The last pinion of a steering servo drives the output gear and takes every knock from the wheels. Heights start at its upper end and count downward: a steel wheel, 13.1 mm across, occupies 0 to 2.0 mm and must turn with it, the output gear's teeth (39 of module 0.4, profile shift -0.4, axis 10.0 mm away, ratio 39:11) span 2.25 to 5.55, and another gear's end supports it at 5.6. Both turn freely on a fixed, hardened 2 mm pin, greased, at up to 470 rpm; the worst knock puts 246 N on the teeth, and looseness on the pin shows up as play in the steering. The yearly need is 5,000.

246 N on a 3.3 mm face at module 0.4 bends the teeth with about 620 MPa, taking a form factor of 0.3. That calls for a hardened steel, so I use 16MnCr5, hobbed and case-hardened.

Eleven standard teeth would be undercut at the root, where they are weakest. A shift of +0.4 avoids it and matches the gear's -0.4 at 10.0 mm.

A hob cannot run out against a larger wheel, so the pinion is made alone, 5.6 mm long and toothed right through. Over the first 2 mm the teeth are turned down to 4.7 mm. These stubs are left without a case and press into the wheel. Their tips grip it, and their flanks, with 0.01 mm of play on each side, take the torque only if that grip slips. The full teeth behind them form the shoulder that the wheel seats on. Both ends are chamfered by 0.2 mm.

The bore is reamed to 2.02 mm, so it turns freely on the pin with little play. Between the bore and the 3.72 mm tooth root 0.85 mm of steel remains.

The part in FreeCAD (millimetres):

```python
"""Third pinion, drawn upside down: z counts downward from its upper end."""

import math
import FreeCAD as App
import Part
from FreeCAD import Vector

lead_in = 0.2
centre_pin_d = 2.0
gear_play = 0.02
pressure_angle = 20
third_pinion = (0.4, 11, 0.4, 0.0)
third_stub_d = 4.7
third_w = 2.0
third_pinion_w = 3.6


def polar(r, degrees):
    return Vector(r * math.cos(math.radians(degrees)), r * math.sin(math.radians(degrees)), 0)


def turned(*profile):
    """The half section through (radius, z) corners, revolved about z from -x, where there is a tooth gap."""
    points = [Vector(-r, 0, z) for r, z in profile]
    section = Part.Face(Part.makePolygon(points + points[:1]))
    return section.revolve(Vector(0, 0, 0), Vector(0, 0, 1), 360)


def tip_d(gear):
    module, teeth, shift, _ = gear
    return module * (teeth + 2 + 2 * shift)


def root_d(gear):
    module, teeth, shift, _ = gear
    return module * (teeth - 2.5 + 2 * shift)


def half_tooth(gear, r):
    """Half the angle that a tooth takes up at radius r."""
    module, teeth, shift, backlash = gear
    a = math.radians(pressure_angle)
    b = math.acos(min(1, module * teeth / 2 * math.cos(a) / r))
    return math.degrees((math.pi / 2 + 2 * shift * math.tan(a) - backlash / module) / teeth + math.tan(a) - a - math.tan(b) + b)


def toothed(gear):
    """An involute outline, with a tooth on +x."""
    module, teeth, _, _ = gear
    root, tip, pitch = root_d(gear) / 2, tip_d(gear) / 2, 360 / teeth
    foot = max(root, module * teeth / 2 * math.cos(math.radians(pressure_angle)))
    edges = []
    for k in range(teeth):
        at = lambda r, side, k=k: polar(r, k * pitch + side * half_tooth(gear, r))
        if foot > root:
            edges.append(Part.LineSegment(at(root, -1), at(foot, -1)).toShape())
        edges.append(Part.Arc(at(foot, -1), at((foot + tip) / 2, -1), at(tip, -1)).toShape())
        edges.append(Part.Arc(at(tip, -1), polar(tip, k * pitch), at(tip, 1)).toShape())
        edges.append(Part.Arc(at(tip, 1), at((foot + tip) / 2, 1), at(foot, 1)).toShape())
        if foot > root:
            edges.append(Part.LineSegment(at(foot, 1), at(root, 1)).toShape())
        edges.append(Part.Arc(at(root, 1), polar(root, (k + 0.5) * pitch), at(root, -1, k + 1)).toShape())
    return Part.Face(Part.Wire(edges))


gear = third_pinion
width = third_pinion_w
stub_d = third_stub_d
stub_l = third_w
bore_d = centre_pin_d + gear_play

stub, tip, length = stub_d / 2, tip_d(gear) / 2, stub_l + width
pinion = toothed(gear).extrude(Vector(0, 0, length))
pinion = pinion.cut(turned((stub - lead_in, 0), (stub_d, 0), (stub_d, stub_l), (stub, stub_l), (stub, lead_in)))
pinion = pinion.cut(turned((tip - lead_in, length), (tip + lead_in, length), (tip + lead_in, length - 2 * lead_in)))
pinion = pinion.cut(Part.makeCylinder(bore_d / 2, length))

result = pinion
Part.show(result)
```
